This is the front one of two plates that carry a camera cradle under a drone and roll with it. Coordinates in mm from the roll axis, x across, y up.

- M3 screws: shaft (0, 0); posts (55, 0), (-93, -11), (±15.8, 4.2); tilt bearing blocks (±104, -82), (±104, -100); servo bars (102, -25), (102, -73).
- Roll servo: body 40 x 20, centred on (-56, -7.5), passes through the plate; its flange rests on the front, with M3 screws on 48 x 10.
- The cradle turns about the line y = -91 and needs all the width between x -96 and 96. The camera's top sweeps a radius of up to 82 from x -15 to 36, and 70.4 left of x -31. This plate's rear face lies 15 in front of that line.
- Load: cradle and camera, 1.65 kg, shared with the rear plate, doubled in hard landings.
- It must not quiver in flight. 300 a year.

The bearing blocks set the shape: an inverted U, 224 mm wide and 123 mm high, with legs from x 96 to 112. A plate carries about 8 N a side in a hard landing. At the roll axis that is 8 x 104 = 830 N mm on a band 16 x 3 mm with a screw hole, under 7 MPa. Stiffness matters more than strength, so I use 3 mm aluminium sheet with large outer corners of 45 mm radius. It is milled, with no tool to pay for, and anodised.

The underside of the top bar lies at y -8, 83 mm above the tilt axis, just over the camera's 82 mm sweep.

The roll servo is taller than the 16 mm band. On its side the bar therefore deepens to y -22. Its lower rear edge, 69 mm above the tilt axis and 15 mm ahead of it, is 70.6 mm away, just outside the 70.4 mm sweep there. The servo's window has 0.3 mm of play all round, with at least 4.2 mm of material above and below it.

CAD program (build123d, mm):

```python
"""Front yoke."""

import math
from build123d import *

M3_CLEAR = 3.2
POST = (5, 30)
CARBON = 3
TILT_DROP = 91
YOKE_HALF, YOKE_BAND, YOKE_CORNER, YOKE_FOOT = 112, 16, 45, -115
YOKE_INSIDE = YOKE_HALF - YOKE_BAND
YOKE_MIDDLE = YOKE_HALF - YOKE_BAND / 2
YOKE_POSTS = [(55, 0), (-93, -11)]
ROLL_STOP = 26.5
STOP_HEIGHT = 11
LOBE_FOOT, LOBE_END = -22, (-27, -14)
HANGER = (22, 20)
HANGER_BOSS = 9
FIXED_PIN = (0, 27)
SERVO = (40, 20, 37)
SERVO_AXIS = 10
SERVO_HOLES = (48, 10)
ROLL_SERVO = (-46, -7.5)
BLOCK_SCREWS = 18
MODULE = 0.8
PINION_TEETH = 20
WHEEL_TEETH = 60
GEAR_CENTRES = MODULE * (PINION_TEETH + WHEEL_TEETH) / 2
SERVO_BAR = (8, 7)
SERVO_SEAT = 106


def grid(x, y):
    return [(i * x / 2, j * y / 2) for i in (-1, 1) for j in (-1, 1)]


def flat(place):
    return place.position.X, place.position.Y


FLANK = math.degrees(math.atan2(HANGER[0] / 2 - HANGER_BOSS, FIXED_PIN[1]))
STOP_POSTS = [flat(Rot(0, 0, -s * ROLL_STOP) * Pos(s * HANGER_BOSS, 0) * Rot(0, 0, -s * FLANK) * Pos(s * POST[0] / 2, STOP_HEIGHT)) for s in (-1, 1)]
SERVO_CENTRE = SERVO_AXIS - SERVO[0] / 2
SERVO_SCREWS = [(SERVO_CENTRE + x, y) for x, y in grid(*SERVO_HOLES)]
PINION_HEIGHT = GEAR_CENTRES - TILT_DROP
BAR_AT = [(SERVO_SEAT - SERVO_BAR[0] / 2, PINION_HEIGHT - SERVO_CENTRE + s * SERVO_HOLES[0] / 2) for s in (-1, 1)]
BLOCK_HOLES = [(x, z - TILT_DROP) for x, z in grid(2 * YOKE_MIDDLE, BLOCK_SCREWS)]
YOKE_HOLES = [(0, 0), *YOKE_POSTS, *STOP_POSTS, *BAR_AT, *BLOCK_HOLES]
ROLL_SERVO_HOLES = [(ROLL_SERVO[0] + x, ROLL_SERVO[1] + y) for x, y in SERVO_SCREWS]


def through(points, diameter):
    with Locations(*points):
        Hole(diameter / 2)


def yoke_outline(lobe):
    """An inverted U; the front plate has a lobe round the roll servo."""
    top, inner = YOKE_BAND / 2, YOKE_CORNER - YOKE_BAND
    with BuildSketch(mode=Mode.PRIVATE) as outline:
        with BuildLine():
            FilletPolyline((-YOKE_HALF, YOKE_FOOT), (-YOKE_HALF, top), (YOKE_HALF, top), (YOKE_HALF, YOKE_FOOT), radius=YOKE_CORNER)
            FilletPolyline((YOKE_INSIDE, YOKE_FOOT), (YOKE_INSIDE, -top), (0, -top), radius=inner)
            if lobe:
                FilletPolyline((0, -top), (LOBE_END[1], -top), (LOBE_END[0], LOBE_FOOT), (-YOKE_INSIDE, LOBE_FOOT), (-YOKE_INSIDE, YOKE_FOOT), radius=10)
            else:
                FilletPolyline((0, -top), (-YOKE_INSIDE, -top), (-YOKE_INSIDE, YOKE_FOOT), radius=inner)
            for side in (-1, 1):
                Line((side * YOKE_INSIDE, YOKE_FOOT), (side * YOKE_HALF, YOKE_FOOT))
        make_face()
        fillet(outline.vertices().group_by(Axis.Y)[0], 2)
    return outline.sketch


with BuildPart() as plate:
    extrude(yoke_outline(True), CARBON, dir=(0, 0, 1))
    with BuildSketch(), Locations((ROLL_SERVO[0] + SERVO_CENTRE, ROLL_SERVO[1])):
        RectangleRounded(SERVO[0] + 0.6, SERVO[1] + 0.6, 1.6)
    extrude(amount=CARBON, mode=Mode.SUBTRACT)
    through(YOKE_HOLES + ROLL_SERVO_HOLES, M3_CLEAR)

result = plate.part
```
